We need a slide that carries one clamp jaw along a plastic-edged rail, 100 a year. Measure z up from the drive screw and y forward from the rail's back; x runs along it from the middle.

The upper guide is acetal, 648 long, from y = −7 to 31, with its top at z = 72. A strip below it has its front face at y = 36.3 and its underside at z = 48; the slide must catch under this so that it can't lift. A groove in the guide's top, centred at y = 2, takes an 8 × 5 steel key with M4 threads at x = ±97 and ±290. The jaw plate lies against y = 41 with M4 screws at x = 80 to 300, every 55, and z = 60.

Travel is 28 inward and 122 outward. The bed loads the jaw with 590 N along x, 83 above the screw. Run dry.

The clamp force tilts the jaw with 590 N × 0.083 m = 49 Nm. A long slide turns that into small forces, so mine is as long as the guide, 648 mm. Fully opened, 526 mm still overlap, and the edges carry only 49 / 0.526 = 93 N.

It is one strip of 4 mm S235, laser cut and bent into a hook. The top flange lies over the guide with 0.2 mm of play. The front face drops down at y = 41, where the jaw plate bolts on. A lower lip, 21 mm deep, turns back under the strip and stops the jaw from lifting. The hook has 0.7 mm of play, because two bends and the powder coat add up.

The key guides the slide sideways. Its four screws are countersunk, which leaves the top smooth. The jaw's five M4 threads are cut in the front face, as there is no room for nuts behind it.

The model, in CadQuery:

```python
"""Runner. x and z are measured as in the brief, but the rail's back lies at y = 100."""

import cadquery as cq

CLEAR = {3: 3.4, 4: 4.5, 5: 5.5, 6: 6.6, 8: 9, 10: 11}  # clearance holes, ISO 273 medium
RAIL_L = 648
RAIL_T = 4
CHANNEL_Z = 62
GUIDE_Y = (93, 131)
GUIDE_Z = (45, 72)
KEEPER_T = 10
GUIDE_PLAY = 0.2
HOOK_PLAY = 0.7
SLIDE_KEY_Y = 102
SLIDE_KEY_SCREWS = (-290, -97, 97, 290)
RUNNER_Y, RUNNER_TOP = 141, GUIDE_Z[1] + GUIDE_PLAY + RAIL_T
JAW_SCREWS = [(x, 60) for x in range(80, 301, 55)]

KEEPER_Z = CHANNEL_Z - RAIL_T

t = RAIL_T
lip = KEEPER_Z - KEEPER_T - HOOK_PLAY  # upper face of the hook

# Folded sheet, bent at an inside radius of t
runner = (
    cq.Workplane("YZ")
    .moveTo(GUIDE_Y[0], RUNNER_TOP)
    .lineTo(RUNNER_Y - 2 * t, RUNNER_TOP)
    .tangentArcPoint((2 * t, -2 * t))
    .lineTo(RUNNER_Y, lip + t)
    .tangentArcPoint((-2 * t, -2 * t))
    .lineTo(RUNNER_Y - 21, lip - t)
    .lineTo(RUNNER_Y - 21, lip)
    .lineTo(RUNNER_Y - 2 * t, lip)
    .tangentArcPoint((t, t))
    .lineTo(RUNNER_Y - t, RUNNER_TOP - 2 * t)
    .tangentArcPoint((-t, t))
    .lineTo(GUIDE_Y[0], RUNNER_TOP - t)
    .close()
    .extrude(RAIL_L / 2, both=True)
)

# Countersunk holes for the slide key
runner = (
    runner.faces(">Z")
    .workplane(origin=(0, 0, RUNNER_TOP))
    .pushPoints([(x, SLIDE_KEY_Y) for x in SLIDE_KEY_SCREWS])
    .cskHole(CLEAR[4], 9, 90, depth=t)
)

# Jaw screw holes
runner = runner.cut(
    cq.Workplane("XZ", origin=(0, RUNNER_Y - t, 0))
    .pushPoints(JAW_SCREWS)
    .circle(4 / 2)
    .extrude(-t)
)

result = runner
```
